The column turns a wafer robot's arm and rises 178 mm with its carriage. A second shaft turns inside it. Heights are from its lower end.

- Carriage bearings: two, 65 mm bore, inner rings and spacer from 3.3 to 33.3 mm, clamped from below by the drive pulley.
- Drive pulley: a 65 mm register round the lower end, six M3 screws on a 58.5 mm circle.
- Inner shaft: thin bearings, 40 x 52 x 7 mm, at 0 to 7 and 218.3 to 225.3 mm. A press would take their clearance.
- Arm pulley: seats at 228.3 mm with a 52 mm spigot 2.7 mm long, six M3 screws on a 61 mm circle.
- Guide: three polyurethane rollers, set for 70 mm, run on the outside between 42 and 221 mm. The opening in the top flange is 71 mm.

Peak torque is 4 N m, tilting moment 7 N m, temperature 15 to 35 C. Nothing may flake off. 400 a year.

Rollers run along this tube at the deck, close to the wafers, so I want a surface with no coating to wear. That leads to 304 stainless, turned from hollow bar. It also suits the bearings: over 20 K the 65 mm journal outgrows their steel by about 0.007 mm, where aluminium would by 0.015.

The outside is 70 mm from the shoulder at 33.3 mm to the top, which gives the rollers one unbroken track. Below the shoulder it drops to the 65 mm journal. The last 3.3 mm are 64.94 mm and slip into the drive pulley's register.

The bore is 49 mm, so each 52 mm bearing seat ends on a ledge 1.5 mm wide that touches only the outer ring. The lower seat is 52.02 mm, for retaining compound in place of a press. The upper one is 10 mm deep and takes both the bearing and the arm pulley's spigot.

At the lower end the six M3 threads sit midway in the wall, with 1.7 mm on either side.

The part in CadQuery (millimetres):

```python
"""Column. The theta shaft."""

import cadquery as cq

BEARINGS = {"607": (7, 19, 6), "608": (8, 22, 7), "7000": (10, 26, 8), "71801": (12, 21, 5), "6806": (30, 42, 7), "6808": (40, 52, 7), "71813": (65, 85, 10),
            "9008": (90, 106, 8)}
HUB_PLAY = 0.06
BOND = 0.02  # play of the lower bearing's outer ring in its seat: it is set in retaining compound, as a press would take the bearing's clearance
FLANGE_TOP = 324
THETA_BEARING_Z = (99, 119)
CLAMP_Z = THETA_BEARING_Z[1] + BEARINGS["71813"][2]
COLUMN_D = 70
COLUMN_BORE = 49
COLUMN_Z = 95.7
COLUMN_FOOT_PCD = 58.5
COLUMN_TOP_PCD = 61
SHAFT_TOP = 321


def profile(*corners):
    """Half the section of a turned piece, from (diameter, z) corners."""
    return cq.Workplane("XZ").polyline([(d / 2, z) for d, z in corners]).close()


length, shoulder, journal = FLANGE_TOP - COLUMN_Z, CLAMP_Z - COLUMN_Z, BEARINGS["71813"][0]
_, seat, width = BEARINGS["6808"]
upper, nose, spigot = SHAFT_TOP - width - COLUMN_Z, THETA_BEARING_Z[0] - COLUMN_Z, journal - HUB_PLAY

column = profile((seat + BOND, 0), (spigot - 1, 0), (spigot, 0.5), (spigot, nose), (journal, nose + 0.5), (journal, shoulder), (COLUMN_D, shoulder),
                 (COLUMN_D, length), (seat, length), (seat, upper), (COLUMN_BORE, upper), (COLUMN_BORE, width),
                 (seat + BOND, width)).revolve(360, (0, 0, 0), (0, 1, 0))

foot_screws = cq.Workplane("XY").polarArray(COLUMN_FOOT_PCD / 2, 0, 360, 6).circle(3 / 2).extrude(7)
top_screws = cq.Workplane("XY").workplane(offset=length).polarArray(COLUMN_TOP_PCD / 2, 0, 360, 6).circle(3 / 2).extrude(-8)

result = column.cut(foot_screws).cut(top_screws)
```
